Each axis of a surveying instrument has a friction clutch that must slip at 0.6 N m when someone pushes the instrument round, and this part sets and keeps its pressure. It runs on the last 4.8 mm of a stainless hub threaded M48 x 1 and presses a wave spring, 48.5 mm inside and 54 mm outside, which gives 50 N when its face stands 4.3 mm in from the hub's end. At its height nothing else comes within 33 mm of the axis; the fitter can turn it only from the hub's outer end, though a straight key also reaches its rim from the side away from the worm drive; he must be able to reset it years later, and it may not creep as the clutch slips. Two go in every instrument, 8,000 a year.

Slip torque follows the spring's height, so what matters is fine adjustment and a sure lock. On a 1 mm pitch, 10 degrees of turn moves the face by 0.03 mm. Brass C360 turns cleanly and won't seize on a stainless thread.

The ring is 58 mm across and 4 mm thick, which covers the whole spring and ends 0.3 mm inside the hub's end. Two 2.5 mm holes on a 53.2 mm circle take a pin spanner from the hub's outer end. They leave more than 1 mm of brass on each side.

A radial M2 hole at mid height breaks through into the thread. A set screw in it grips the hub and holds the setting, and it loosens again for service. Its bare point would bruise the hub's thread, and the nut could then bind or slip back into the old mark when it is reset. So a brass plug, 1.5 mm across and 2 mm long, goes in first, under an M2 x 3 screw; together they fill the 5 mm hole. The plug slips through the M2 thread, whose core is 1.6 mm wide. Plug and screw are pieces of their own, so the model shows only their hole.

The model, in CadQuery:

```python
"""Clutch nut."""

import cadquery as cq

HUB_D = 48
CLUTCH_NUT_H = 4

SPANNER_POINTS, CLUTCH_NUT_D = [(26.6, 0), (-26.6, 0)], 58

# M48 x 1, turned by a pin spanner
nut = (
    cq.Workplane("XY")
    .circle(CLUTCH_NUT_D / 2)
    .extrude(CLUTCH_NUT_H)
    .edges("%CIRCLE")
    .chamfer(0.3)
    .faces(">Z")
    .workplane()
    .hole(HUB_D)
    .pushPoints(SPANNER_POINTS)
    .hole(2.5)
)

# M2, for a brass plug 1.5 x 2 under a set screw M2 x 3
nut_lock = (
    cq.Workplane("XZ", origin=(0, CLUTCH_NUT_D / 2, CLUTCH_NUT_H / 2))
    .circle(2 / 2)
    .extrude(6.5)
)

result = nut.cut(nut_lock)
```
